Job: steady a toy aircraft in pitch at up to 10 m/s, and let its owner trim it by hand at the field. There is one surface on each side of the tail.

Datum: the inner front corner of a rebate under the rear body; x runs outwards, distances run aft.
- The rebate is about 12 mm wide and 61 mm long, open at its outer side and rear. Its front wall sweeps back 25°. Its roof already sets the surface's angle, so it is 0.5 mm deep at the datum and 2.6 mm at the rear.
- Exposed area: at least 32 cm² a side.
- A propeller turns ahead of it, from x = 14 to 61 mm, and ends 15 mm ahead of the datum. Keep 15 mm from it.
- The carton leaves 140 mm outwards from the datum.
- Air load: 0.25 N, centred about 31 mm outside the body's edge.
- 120,000 pieces a year. Every gram counts, and so does every tool.

A flat plate of bead foam, 3 mm thick, is enough. At the body's edge it is about 69 mm long, so its section modulus is 69 x 3²/6 = 103 mm³, and 0.25 N at 31 mm gives under 0.1 MPa.

The plate reaches 88 mm outwards and about 78 mm aft. Its leading edge follows the rebate's 25° sweep, so the front wall locates it while the glue sets. That wall is only 0.5 to 0.7 mm high and meets the rounded edge, so it holds the place to about 0.3 mm, which is enough here, and only while the plate is pressed against the roof. Roughly 38 cm² stays exposed.

For trimming, a crease 0.8 mm wide and 0.4 mm deep runs across the rear part and shows where to bend. It starts outside the body's edge, so it does not weaken the root. I put it on both faces: the piece can then be turned over, and one mould makes left and right. The mould parts on the middle plane, and the edges are rounded by 1.3 mm all round.

The model, in build123d:

```python
"""Tailplane."""

from functools import cache
from build123d import *

SKIN = 3
CREASE_WIDTH = 0.8
CREASE_DEPTH = 0.4
TAILPLANE = [(36.5, 310.7), (124.5, 351.3), (107.5, 389), (49.5, 386), (42.5, 373), (36.5, 373)]  # distance from the aircraft's middle, distance behind its nose; the first corner is the datum, and becomes the origin
TAIL_CREASE = [(50, 374), (114, 377)]
TAIL_EDGE, TAIL_CORNER = 1.3, 2


def track(points, width):
    """A round-ended band along (x, y) points."""
    with BuildSketch() as band:
        for a, b in zip(points, points[1:]):
            SlotCenterPoint(((a[0] + b[0]) / 2, (a[1] + b[1]) / 2), b, width)
    return band.sketch


@cache
def make_tailplane():
    """Creased on both faces, so that one moulding serves left and right."""
    x0, s0 = TAILPLANE[0]
    with BuildPart() as tail:
        with BuildSketch() as plan:
            Polygon(*[(x - x0, s0 - s) for x, s in reversed(TAILPLANE)], align=None)
            fillet(plan.vertices(), TAIL_CORNER)
        extrude(amount=SKIN / 2, both=True)
        fillet(tail.edges().filter_by(Plane.XY), TAIL_EDGE)
        crease = track([(x - x0, s0 - s) for x, s in TAIL_CREASE], CREASE_WIDTH)
        for face in (1, -1):
            extrude(Pos(0, 0, face * (SKIN / 2 - CREASE_DEPTH)) * crease, face, mode=Mode.SUBTRACT)
    return tail.part


result = make_tailplane()
```
